A motor's front ball bearing, 52 mm outside and 15 mm wide, sits in a bracket against a lip, and something must hold its outer ring there from behind against 200 N of axial load. The ring stands 0.25 mm out of the bracket at the rear. Four M3 screws on a 58 mm circle come through the bracket from the front, and nobody can reach behind the bearing once the rotor is in. The part rides in on the rotor through a 73.4 mm bore. It must clear the bearing's seal, 44 mm across, a turning 31 mm collar inside it, and a turning disc that begins 6 mm behind the bearing. We need 20,000 a year.

With no access from behind, the part has to carry the threads itself. It is a ring blanked from 3 mm S355, then drilled and tapped M3 at four places. Three millimetres give about five working turns of thread, ample for 200 / 4 = 50 N a screw, and leave 3 mm to the turning disc.

The 45 mm bore clears the seal and still laps the bearing's outer ring by 3.5 mm all round. The 66 mm outside leaves 2.5 mm of steel beyond each thread and passes the 73.4 mm bore with 3.7 mm to spare on each side, as long as it is held central. Loose, it can drop (45 - 31) / 2 = 7 mm on the collar and catch. So two long M3 guide studs, put through the bracket from the front and screwed into opposite threads, lead it in and line it up; they come out once the other two screws hold. Both faces are flat, so one compound die makes the whole outline. The ring is tumbled and blackened.

The part in CadQuery (millimetres):

```python
"""Bearing plate. Tapped M3; the screws draw it against the front bearing's outer ring from inside.

Z = 0 is the face away from the bearing; the chamfered face, at Z = 3, goes against the bearing.
"""

import cadquery as cq

THREAD_MOUTH = 0.4                                       # chamfer of a tapped hole, over its size
PLATE_D, PLATE_BORE, PLATE_T, PLATE_PCD = 66, 45, 3, 58

plate = (
    cq.Workplane("XY")
    .circle(PLATE_D / 2)
    .circle(PLATE_BORE / 2)
    .extrude(PLATE_T)
    .faces(">Z")
    .workplane(origin=(0, 0, PLATE_T))
    .polarArray(PLATE_PCD / 2, 45, 360, 4)
    .cskHole(3, 3 + THREAD_MOUTH, 90)
)

result = plate
```
